This is the hollow motor shaft of a robot joint. A slowly turning cable tube, 34.9 across, runs through it and must not touch. Positions count from the shaft's front end.

- Front: a wave generator with a 57 bore, held by four M3 × 6 screws on a 49 circle through a 2.5 web. It thrusts both ways along the shaft.
- 0 to 4: a lip seal, 35 × 42 × 4, between tube and shaft.
- 15 to 22: front bearing, 50 × 65 × 7, which takes the thrust.
- 24 to 31: oil seal for a 50 shaft. The shaft enters it tail first.
- 33.5 to 40.5: rear bearing, 45 × 58 × 7, pressed on from the rear.
- 40.5 to 78.5: magnet carrier and brake hub, both with 45 bores and one key, 4 × 4 × 22.
- From 79: a shim, then an encoder hub with a 42 bore, to 94.5.
- Torque 5 N m, speed 3,430 rpm. The wave generator must run true.

400 a year.

Everything slides on from one end or the other, so the diameters step down toward the tail. I turn the shaft from 42CrMo4 tube, 94 mm long, with a 37 mm bore that clears the cable tube by 1 mm all round.

The collar in front, 57 mm across, centres the wave generator and stops the front bearing. A snap ring in a 1.6 mm groove behind the bearing takes the thrust the other way. The collar also has room for the lip seal's pocket and four M3 threads.

The oil seal's track is 0.05 mm under the bearing seat's radius, so the bearing passes it freely. A cone behind the track opens the seal's lip as the shaft goes in, and ends in the rear bearing's shoulder. It starts at 48 mm with a sharp edge, 1.5 mm wider than the 46.5 mm that is usual for a 50 mm seal, so the lip could catch there. The shoulder can't go lower without robbing the bearing, so the shaft goes in with a smooth tapered sleeve on its tail, 20 mm long, from 46 mm up to 48.4 mm against the shoulder. That covers the edge even on a shoulder turned 0.3 mm over size, and the lip steps down on to the cone. The sleeve is a fitting tool, and comes off at the rear before the rear bearing goes on.

Torque is no issue; the thinnest place is the 1.5 mm under the keyway. Seal track and front seat are hardened against wear. Collar and both bearing seats are ground in one holding, so that the wave generator runs true.

The part in build123d (millimetres):

```python
"""Medium shaft, front end up. z = 0 is the rear bearing's shoulder and the front end is at z = 33.5, so a position in the brief is 33.5 - z."""

import functools
import math
from types import SimpleNamespace as Sizes
from build123d import *

PITCH = {2.5: 0.45, 3: 0.5, 4: 0.7, 5: 0.8, 6: 1, 8: 1.25}
TAP_DRILL = {2.5: 2.05, 3: 2.5, 4: 3.3, 5: 4.2, 6: 5, 8: 6.8}
HEAD = {2.5: 4.5, 3: 5.5, 4: 7, 5: 8.5, 6: 10, 8: 13}  # ISO 4762
WAVE_SCREW = 6
GRIP = 0.005  # on the radius: the two bearing seats and the wave generator's collar
DRILL_POINT = 140
LEAD_IN = 0.5
PLAY = 0.02
WAVE_BOLTS, WAVE_WEB, WAVE_DROP = 4, 2.5, 8.5  # the shaft ends WAVE_DROP under the output face
PRELOAD_ROOM, SEAL_FLOOR, TRACK_RELIEF = 1.5, 1, 0.05  # the wave spring's working height; the seal's track lies so far under the front bearing's bore, on the radius
TAIL_STEP, TAIL_SHOULDER = 2.5, 1.5  # the rear bearing stops on a shoulder; the keyed tail passes the seal's lip untouched, and a cone of 21 degrees opens the lip, which a fitting sleeve leads over the shoulder's edge
RETAINER_W = 5.5
RETAINER_NIP = 0.2
RETAINER_BOLTS = 6
CAP_HEIGHT = 10
ENCODER_OUTLET = (19, 7)
DISC_GAP = 6
ENCODER_PLUG = (8, -11.5)
SOCKET_WALL = 1.5
SNAP_RING = 1.6
SNAP_GROOVE_DEPTH = 0.6
EARTH_RUN = 20  # from an actuator's earth screw to the motor's lead
DUCT_SEAL = 4


def connector(pitch):
    """An in-line connector of 2 x 3 poles: the socket's section and half length; the plug's nose is as long as its grip."""
    return Sizes(pitch=pitch, w=3 * pitch + 2 * SOCKET_WALL, h=2 * pitch + 2 * SOCKET_WALL, half=3 * pitch, nose=2.5 * pitch)


def actuator(name, **sizes):
    a = Sizes(name=name, **sizes)
    a.stack_top = -a.wall - 1 - a.winding
    a.frame_end = a.stack_top - a.stack - a.winding - 1
    a.core = a.frame_end - a.brake  # the back of the brake
    a.rear = a.core - CAP_HEIGHT
    a.lip = -a.wall  # the rear bearing's back
    a.spring_z = a.lip + a.bearing_w
    a.seal_z = a.spring_z + PRELOAD_ROOM + SEAL_FLOOR
    a.front_z = a.seal_z + a.seal_w + 2  # the front bearing's back
    a.clip_z = a.front_z + a.bearing_w
    a.hub_r, a.hub_end = a.bearing_r + RETAINER_W, a.clip_z - RETAINER_NIP
    a.retainer_bolts = [polar(a.bearing_r + RETAINER_W / 2, 360 * (k + 0.5) / RETAINER_BOLTS) for k in range(RETAINER_BOLTS)]
    a.shaft_end = a.length - WAVE_DROP
    a.brake_hub = a.frame_end - a.brake / 2
    a.disc_hub = a.brake_hub - 0.5
    a.brake_bolt_r = (a.stator_r + a.body_r) / 2
    a.lining_r = a.lead_r - a.lead_slot / 2 - 2
    a.magnet_r = a.gap_r - a.gap
    a.yoke_r = a.magnet_r - a.magnet
    a.tail_r = a.shaft_r - TAIL_STEP
    a.disc_r = a.shaft_r + 9.5
    a.duct_r = a.bore_r - 1
    a.lid_r = a.eye_r + 3.5
    a.lead_at, a.outlet_at = polar(a.lead_r, a.lead_turn), (ENCODER_OUTLET[0], -a.disc_r - ENCODER_PLUG[0])
    a.earth_at = polar(a.lead_r, a.lead_turn - math.degrees(EARTH_RUN / a.lead_r))
    a.keyway_r = a.tail_r + a.key - a.key_depth + 0.2  # the floor of a hub's keyway
    a.set_screw_z = a.core - DISC_GAP / 2
    a.key_z = a.brake_hub + 1 + a.key_length / 2
    a.spot_r = a.out_bolt_r + HEAD[a.out_bolt] / 2 + 2  # the machined ring under the output screws
    return a


def polar(radius, angle):
    return radius * math.cos(math.radians(angle)), radius * math.sin(math.radians(angle))


MEDIUM = actuator(  # axes 3 and 4, on a size 32 strain wave gear
    "Medium", frame="cast iron", gear=32, ratio=120, rated=178, peak=459, moment=580, motor_nm=3, brake_nm=5,
    gear_r=71, ring=30, length=42, bolt_r=66, bolt=5, bolt_length=50, flex_r=40.5, spigot_r=57,
    out_r=55, out_bolt_r=50, out_bolt=5, out_bolt_length=20, floor=10, eye_r=40, dowel=5, dowel_length=16,
    body_r=61, flange=10, wall=7, seat=17,
    bore_r=18.5, shaft_r=25, bearing=6810, bearing_r=32.5, bearing_w=7, seal_r=31, seal_w=7, rear_bearing=6809, rear_r=29, collar_r=28.5, wave_bolt_r=24.5,
    spring=(0.5, 3.4, 4), preload=110, duct_seal_r=21, end_r=21, shim_r=26, lead=4.5, copper=0.5, lead_slot=6, lead_turn=60,
    stator_r=54, gap_r=39, gap=0.5, magnet=3.5, stack=16, winding=5.5, key=4, key_depth=2.5, key_length=22,
    brake=18, brake_bolt_length=20, lead_r=48, connector=connector(3.5), amps=12, bundle=7.5, bush_r=12, saddle_r=12.5, saddle_at=125,
    grams=Sizes(housing=1250, output=760, wave=260, stack=480, windings=330, magnets=100, core=700, coil=130, armature=140, lining=40, hub=60))


def profile(points, axis=Axis.Z):
    """The half section of a round body, from (radius, height) points."""
    return Face(Wire.make_polygon([(0, r, h) if axis == Axis.Z else (0, h, r) for r, h in points]))


def ring(inner, outer, low, high, edge=0):
    """The half section of a ring about z, its four edges chamfered if asked."""
    if not edge:
        return profile([(inner, low), (outer, low), (outer, high), (inner, high)])
    return profile([(inner + edge, low), (outer - edge, low), (outer, low + edge), (outer, high - edge),
                    (outer - edge, high), (inner + edge, high), (inner, high - edge), (inner, low + edge)])


def thread_depth(d, engaged):
    """How deep the tap goes for a screw that enters so far."""
    return math.ceil(2 * (engaged + 2 * PITCH[d])) / 2


def drill_depth(d, engaged):
    """How deep the tap drill's point goes."""
    return math.ceil(2 * (thread_depth(d, engaged) + 1.6 * PITCH[d] + point_of(TAP_DRILL[d]))) / 2


def point_of(drill):
    return drill / 2 / math.tan(math.radians(DRILL_POINT / 2))


@functools.cache
def tapped_hole(d, engaged):
    """A blind thread below z = 0, with the drill's hole and point under it."""
    thread, depth, r = thread_depth(d, engaged), drill_depth(d, engaged), TAP_DRILL[d] / 2
    return Solid.revolve(profile([(0, 0.5), (d / 2, 0.5), (d / 2, -thread), (r, -thread), (r, point_of(2 * r) - depth), (0, -depth)]), 360, Axis.Z)


a = MEDIUM

c, seat, rear, track = LEAD_IN, a.shaft_r + GRIP, a.tail_r + GRIP, a.shaft_r - TRACK_RELIEF
tail, end, collar = a.tail_r - PLAY, a.end_r - PLAY, a.collar_r + GRIP
back, pocket = a.core - DISC_GAP - 0.5, a.shaft_end - DUCT_SEAL
with BuildPart() as shaft:
    revolve(profile([
        (a.bore_r, back), (a.bore_r, pocket), (a.duct_seal_r, pocket), (a.duct_seal_r, a.shaft_end - c), (a.duct_seal_r + 0.3, a.shaft_end),
        (collar - c, a.shaft_end), (collar, a.shaft_end - c), (collar, a.clip_z), (seat, a.clip_z), (seat, a.front_z), (track, a.front_z), (track, a.seal_z),
        (a.tail_r + TAIL_SHOULDER, a.spring_z), (rear, a.spring_z), (rear, a.lip), (tail, a.lip),
        (tail, a.disc_hub), (end, a.disc_hub), (end, back + c), (end - c, back)]), Axis.Z)
    revolve(ring(a.shaft_r - SNAP_GROOVE_DEPTH, a.collar_r, a.front_z - SNAP_RING, a.front_z), Axis.Z, mode=Mode.SUBTRACT)
    with BuildSketch(Plane.YZ.offset(a.tail_r - a.key_depth)):  # DIN 6885 keyway
        with Locations((0, a.key_z)):
            SlotOverall(a.key_length + 0.2, a.key, rotation=90)
    extrude(amount=a.key_depth + 1, mode=Mode.SUBTRACT)
    with Locations((0, 0, a.shaft_end)):
        with PolarLocations(a.wave_bolt_r, WAVE_BOLTS, 45):
            add(tapped_hole(3, WAVE_SCREW - WAVE_WEB), mode=Mode.SUBTRACT)

result = shaft.part
```
